The operator has to see at a glance how many cloth swatches are left in a cassette. Design its front wall.

The cassette is an aluminium channel, open at the front. Its cell is 36.6 mm wide, with a 10 mm wall at each side, and 46.5 mm high. Heights count from its lower edge, where the swatches leave. Two M4 thumb screws hold your part, 23.3 mm either side of the centre and 18.5 mm up. They stay tight during a refill, and the operator pulls the cassette out by them.

A spring lies on your outer face under the same screws, with a steel band 12 mm high that is centred on them and runs across your whole width. Its tongue, 6 mm wide, slopes inward at 45 degrees on the centre line and ends 0.8 mm inside the cell, 1.5 mm above the lower edge. It must move freely. Nothing may hang below the cassette, which is set down on the card. The stack pushes forward with a few newtons at most. 120 a year.

The wall has to be clear and flat, and hardly any force acts on it, so it is laser-cut from 3 mm acrylic. Over a cell only 36.6 mm wide, that thickness doesn't bow under a few newtons. The spring's band hides the stack from 12.5 to 24.5 mm up: while the top of the stack is behind it, the operator can't tell the level closer than those 12 mm. There the need is missed, and no change to the wall cures that: the spring's band must get a slot at each side of the tongue, from 6 to 14 mm off the centre line and 8 mm high at mid-height. Only 2 mm of steel above the slots and 2 mm below them then hide the level. The slots change the spring's stiffness, so its force has to be tried again.

It covers the channel's whole front, 56.6 x 46.5 mm, and ends level with the lower edge, so it can't touch the card first. The corners are rounded to 2 mm.

The spring's tongue needs a way through. With 3 mm of wall and 0.8 mm of reach at 45 degrees, it leaves the outer face about 5.3 mm up. I cut a notch 10 mm wide and 8.5 mm high into the lower edge, which gives the tongue more than 1.5 mm at each side and about 2 mm above its corners. Its top is a full round, because a sharp inner corner would start a crack in acrylic.

The screw holes are 4.5 mm, with play for the M4 threads, and leave 2.75 mm to the edge.

CAD program (FreeCAD, mm):

```python
"""Magazine window. Its inner face is z = 0, and the cassette's lower edge lies at y = 15.5."""

import FreeCAD as App
import Part
from FreeCAD import Vector

Z = Vector(0, 0, 1)
SIDES = (-1, 1)

CLEAR = {3: 3.4, 4: 4.5, 5: 5.5, 6: 6.6, 8: 9}
SWATCH, CELL_PLAY, MAGAZINE_WALL, MAGAZINE_H, WINDOW_T = (36, 30), 0.6, 10, (15.5, 62), 3
CELL_HALF = (SWATCH[0] + CELL_PLAY) / 2
MAGAZINE_HALF, MAGAZINE_SCREW_X = CELL_HALF + MAGAZINE_WALL, CELL_HALF + MAGAZINE_WALL / 2
THUMB_H = 34
PAWL_NOTCH = (10, 19)


def drill(shape, points, way, d, depth):
    """Holes that start at the points and run along a way."""
    return shape.cut([Part.makeCylinder(d / 2, depth, p, way) for p in points])


def pawl_notch():
    """The way for the spring's tongue, at the foot of the window."""
    wide, centre = PAWL_NOTCH
    r = wide / 2
    foot = centre - wide
    right, left = Vector(r, centre, 0), Vector(-r, centre, 0)
    low_left, low_right = Vector(-r, foot, 0), Vector(r, foot, 0)
    return Part.Face(Part.Wire([
        Part.Arc(right, Vector(0, centre + r, 0), left).toShape(),
        Part.LineSegment(left, low_left).toShape(),
        Part.LineSegment(low_left, low_right).toShape(),
        Part.LineSegment(low_right, right).toShape(),
    ]))


pane = Part.makeBox(2 * MAGAZINE_HALF, MAGAZINE_H[1] - MAGAZINE_H[0], WINDOW_T,
                    Vector(-MAGAZINE_HALF, MAGAZINE_H[0], 0))
pane = pane.makeFillet(2, [e for e in pane.Edges if e.BoundBox.ZLength > WINDOW_T / 2])
pane = pane.cut(pawl_notch().extrude(Z * WINDOW_T))
pane = drill(pane, [Vector(s * MAGAZINE_SCREW_X, THUMB_H, 0) for s in SIDES], Z, CLEAR[4], WINDOW_T)

result = pane
Part.show(result)
```
